- The user turns this part to raise and lower the wick of an oil lamp.
- Datum: the middle of the wick, along the shaft's own axis.
- Two star wheels, 0.8 mm thick, are centred at -5 and +5 mm. Each has a 2.6 mm bore with two opposite keyways, 3.2 mm over both and 0.9 mm wide. They must turn with the shaft and stay in place.
- A flat brass knob, 0.8 mm thick with a 1.7 mm square hole, has its inner face at -36 mm. It must never come off.
- The shaft turns in 2.7 mm wide notches in a 0.4 mm sheet wall at about ±16.2 mm. Looser 2.9 mm notches at about ±15.0 mm close over it.
- The wick resists with 2 N at 3.5 mm from the axis.
- There is room to +24 mm at the free end.
- Kerosene vapour; 100,000 a year.

The torque is only 2 x 3.5 = 7 N mm, so the fits decide the size. A 2.5 mm brass wire enters the wheels' bores and runs in the notches with 0.1 mm of play all round.

The blank is cold-headed from C260 brass, which needs no turning and stays soft enough to rivet. A shoulder, 3.6 mm across, stops the knob. The square behind it measures 1.7 mm, 2.4 mm over its corners, so it lies within the wire's diameter. Its shear stress is 7 / (0.208 x 1.7³) = 7 MPa. The tail is riveted to a 3 mm head over the knob.

The wheels slide on from the free end and are held in a comb jig. The shaft is then pinched on both sides of each, to flats 3.6 mm wide and 1.5 mm thick. The flats are wider than the bore and trap the wheel, while metal swells into its keyways and drives it. The free end stops at +22 mm.

The part in FreeCAD (millimetres):

```python
"""Raiser shaft."""

import FreeCAD as App
import Part
from FreeCAD import Vector

PLATE = 0.8
SHAFT_D = 2.5
SHAFT_END = 22
KNOB_X = -36
WHEEL_X = 5
WHEEL_BORE, KEY_SPAN, KEY_W, KEY_CORNER = SHAFT_D + 0.1, 3.2, 0.9, 0.2
PINCH_W, PINCH_T, PINCH_L = 3.6, 1.5, 1.2
SHOULDER_D, SHOULDER_L = 3.6, 1
SQUARE, RIVET_D, RIVET_H = 1.7, 3, 0.6  # the knob sits on a square, under a riveted head


def wheel_bore():
    key = Part.makeBox(
        KEY_SPAN, KEY_W, PLATE, Vector(-KEY_SPAN / 2, -KEY_W / 2, -PLATE / 2)
    )
    corners = [e for e in key.Edges if abs(e.tangentAt(e.FirstParameter).z) > 0.9]
    key = key.makeFillet(KEY_CORNER, corners)
    return key.fuse(Part.makeCylinder(WHEEL_BORE / 2, PLATE, Vector(0, 0, -PLATE / 2)))


def pinch(z):
    r = PINCH_T / 2
    x = PINCH_W / 2 - r
    a, b = Vector(-x, -r, z), Vector(x, -r, z)
    c, d = Vector(x, r, z), Vector(-x, r, z)
    outline = Part.Wire([
        Part.LineSegment(a, b).toShape(),
        Part.Arc(b, Vector(x + r, 0, z), c).toShape(),
        Part.LineSegment(c, d).toShape(),
        Part.Arc(d, Vector(-x - r, 0, z), a).toShape(),
    ])
    return Part.Face(outline).extrude(Vector(0, 0, PINCH_L))


def riveted_shaft():
    """The shaft before it is pinched; along z, from the knob's inner face."""
    shaft = Part.makeCylinder(SHAFT_D / 2, SHAFT_END - KNOB_X)
    end = max(shaft.Edges, key=lambda e: e.CenterOfMass.z)
    shaft = shaft.makeChamfer(0.2, [end])
    shoulder = Part.makeCylinder(SHOULDER_D / 2, SHOULDER_L)
    square = Part.makeBox(
        SQUARE, SQUARE, PLATE, Vector(-SQUARE / 2, -SQUARE / 2, -PLATE)
    )
    rivet = Part.makeCylinder(RIVET_D / 2, RIVET_H, Vector(0, 0, -PLATE - RIVET_H))
    rim = min(rivet.Edges, key=lambda e: e.CenterOfMass.z)
    rivet = rivet.makeFillet(0.4, [rim])
    return shaft.multiFuse([shoulder, square, rivet])


seats = [x - KNOB_X for x in (-WHEEL_X, WHEEL_X)]
part = riveted_shaft()
seat_parts = []
for seat in seats:
    gap_l = PLATE + 2 * PINCH_L
    part = part.cut(Part.makeCylinder(SHAFT_D, gap_l, Vector(0, 0, seat - gap_l / 2)))
    for z in (-PLATE / 2 - PINCH_L, PLATE / 2):
        seat_parts.append(pinch(seat + z))
    seat_parts.append(wheel_bore().translated(Vector(0, 0, seat)))

result = part.multiFuse(seat_parts).removeSplitter()
Part.show(result)
```
